Two square lifting columns, 150 mm outside with a 5 mm wall, need closing at the top: 24 pieces a year, the same for both.

On the front column the piece also carries a cable arm. Take the column's axis as datum, x along the gantry and y toward its middle. The arm is 45 wide and 90 high and lies along x over the axis. Its two M8 x 100 screws come down through it at x = -50 and +25. Cables drop into the column at x = -7, y = 44.5 through a rubber grommet that needs a 36 mm hole and has a 41 mm collar. A chain of about 5 kg hangs from the arm at x = -343. The column moves up and down at 0.8 m/s.

On the front column a flat S235 plate does all three jobs: it closes the tube, holds the arm and lets the cables in. It is 146 mm square, 2 mm inside the column's face all round, so a fillet weld has an edge to lie on.

The arm's screws stick out 10 mm below it. A 12 mm plate takes that whole length in thread. The load is small: 50 N acts 270 mm beyond the plate's edge, and the farther screw alone, 98 mm inside that edge, would hold it with 138 N.

The cable hole is 36 mm, at the given place. Its collar stays 1.5 mm clear of the arm's side, and the hole lies wholly within the tube's bore. Outline and cable hole are laser-cut; the two M8 threads are drilled and tapped in a jig. On the rear column no arm or cable uses the threads and the cable hole. Left empty, they would keep that tube open by a 36 mm hole and two M8 ones, so the plate alone doesn't close it. The rear cap therefore gets a push-in plug for a 36 mm bore, ribbed, as a snap-in plug for sheet wouldn't hold in 12 mm, and an M8 x 10 set screw in each thread, held by medium thread-locker, as it has nothing to tighten against. The plate itself stays the same for both columns. The model still lacks the plug and the two set screws: they are bought parts, to be added to the rear column.

The part in CadQuery (millimetres):

```python
"""Column cap."""

import cadquery as cq

COLUMN_X = 1065
COLUMN_W = 150
COLUMN_CAP_T = 12
CABLE_WAY = 36
CABLE_WAY_AT = (-7, 44.5)
TOP_ARM_SCREWS = (1015, 1090)

cap = (
    cq.Workplane("XY")
    .rect(COLUMN_W - 4, COLUMN_W - 4)
    .extrude(COLUMN_CAP_T)
    .edges("|Z")
    .fillet(8)
)

# On the rear column a plug closes the cable hole, and set screws the two threads
holes = (
    cq.Workplane("XY")
    .pushPoints([CABLE_WAY_AT])
    .circle(CABLE_WAY / 2)
    .pushPoints([(x - COLUMN_X, 0) for x in TOP_ARM_SCREWS])
    .circle(8 / 2)
    .extrude(COLUMN_CAP_T)
)

result = cap.cut(holes)
```
